Needed: the seat that carries a 610 mm nylon propeller above its motor.

- Below: the motor's cap, flat, with four M4 threads on a 42 mm circle.
- Above: the propeller's hub, 35 mm across with a 12 mm bore, its underside 32 mm above the cap. It has two 4.1 mm holes, 23 mm apart.
- Through the middle: a shaft of 11.985 mm with a 4 × 4 × 20 mm key, which stands from 6 to 26 mm above the cap and reaches 7.5 mm from the axis. The shaft is put in first.
- Loads: 13 N m to the propeller, and 7.8 kN of clamp from the nut above.
- The hub's nylon creeps, so drive must not rest on friction alone.
- 48 a year; outdoor use.

The clamp and the torque both pass through the top face, so that face sets the body: 30 mm across. Less its chamfer, bore, keyway and pin holes, 513 mm² are left, which spread 7.8 kN at about 15 MPa on the nylon.

Two holes, 4 mm across and 10 mm deep, take pressed drive pins that rise into the hub. If friction were lost, each pin would carry 13 / 0.023 = 565 N.

At the foot, a 54 mm flange, 4 mm thick, takes the four M4 screws. They are countersunk, and their heads clear the body by 1.5 mm.

The keyway is broached right through the 12 mm bore, since the boss has to slide down over a key that is already in the shaft. The pins stand square to it, where the wall is whole.

It is turned from 7075-T6 bar, reamed, drilled in a jig and anodised.

CAD program (build123d, mm):

```python
"""Boss. The cap's top face, on which it stands, is at z = 81."""

from build123d import *

BELL_Z = (16, 81)
BEARING_BORE = 12
KEY_WIDTH = 4
KEYWAY_R = 7.8
BOSS_D, BOSS_TOP, BOSS_FLANGE_D, BOSS_FLANGE_T, BOSS_SCREW_R = 30, 113, 54, 4, 21
PIN_D = 4
PIN_R = 11.5
PIN_DEPTH = 10


def turned(profile):
    """A round piece from its half section (radius, height)."""
    with BuildPart() as piece:
        with BuildSketch(Plane.XZ):
            Polygon(*profile, align=None)
        revolve(axis=Axis.Z)
    return piece.part


BOSS_OUTSIDE = [(BOSS_FLANGE_D / 2, BELL_Z[1]), (BOSS_FLANGE_D / 2, BELL_Z[1] + BOSS_FLANGE_T), (BOSS_D / 2, BELL_Z[1] + BOSS_FLANGE_T), (BOSS_D / 2, BOSS_TOP - 0.5), (BOSS_D / 2 - 0.5, BOSS_TOP)]

with BuildPart() as boss:
    add(turned([(BEARING_BORE / 2, BELL_Z[1]), *BOSS_OUTSIDE, (BEARING_BORE / 2, BOSS_TOP)]))
    with Locations((0, 0, BELL_Z[1] + BOSS_FLANGE_T)):
        with PolarLocations(BOSS_SCREW_R, 4, 45):
            CounterSinkHole(2.25, 4.48, counter_sink_angle=90)
    with Locations((0, PIN_R, BOSS_TOP), (0, -PIN_R, BOSS_TOP)):
        Hole(PIN_D / 2, depth=PIN_DEPTH)
    Box(KEYWAY_R, KEY_WIDTH, BOSS_TOP, align=(Align.MIN, Align.CENTER, Align.MIN), mode=Mode.SUBTRACT)

result = boss.part
```
